Two upright posts at the front of a lifting robot's chassis carry the shoulder hinge. They need a tie near their tops, and that is your part.

The posts are 40 mm square steel tube with 4 mm walls. They stand 136 mm apart between centres, so their inner faces are 96 mm apart, and they end 530 mm above the floor. The tie's centre line is at 505 mm. Plates on the posts' outer faces bring in the hinge load. If the patient hangs on one side only, they bend the top of one post with up to 56 N m, and the tie has to resist that. The whole frame is welded and then powder coated in an oven. Twenty a year.

At 56 N m almost any tube is strong enough, so the joint decides the section. I use the posts' own stock, 40 × 40 × 4 in S235. Its side walls meet those of the posts in line, the weld can run all round, and the saw needs no new material. Bending stress is 56,000 / 5,800 = 9.7 MPa.

It is cut square at 96 mm, the gap between the posts. Welding closes both ends, and air trapped inside would expand under the torch and again in the coating oven. A 3.5 mm hole in the middle of the underside lets it out, where it does not show and no water settles in it.

The part in FreeCAD (millimetres):

```python
"""Head tube. X runs along it, across the robot, and Z is up; the origin is in its middle, 505 mm above the floor."""

import FreeCAD as App
import Part
from FreeCAD import Vector


TUBE, TUBE_WALL, TUBE_CORNER = 40, 4, 1.5  # the corner radius is in walls
FRONT_POST_Y = 68


def bore(diameter, start, way, depth):
    return Part.makeCylinder(diameter / 2, depth, Vector(*start), Vector(*way))


def rounded_bar(length, width, height, radius):
    """A bar along X, centred on the origin, with its long edges rounded."""
    bar = Part.makeBox(length, width, height, Vector(-length / 2, -width / 2, -height / 2))
    long_edges = [e for e in bar.Edges if abs(e.CenterOfMass.x) < 0.01]
    return bar.makeFillet(radius, long_edges)


VENT = (3.5, (0, 0, 0), (0, 0, -1), TUBE)
length = 2 * FRONT_POST_Y - TUBE
size = (TUBE, TUBE)
wall = TUBE_WALL
holes = [VENT]

outside = rounded_bar(length, *size, TUBE_CORNER * wall)
# the inside runs out past both ends
inside = rounded_bar(length + 2 * TUBE, size[0] - 2 * wall, size[1] - 2 * wall, (TUBE_CORNER - 1) * wall)
part = outside.cut(inside)
for hole in holes:
    part = part.cut(bore(*hole))

result = part
Part.show(result)
```
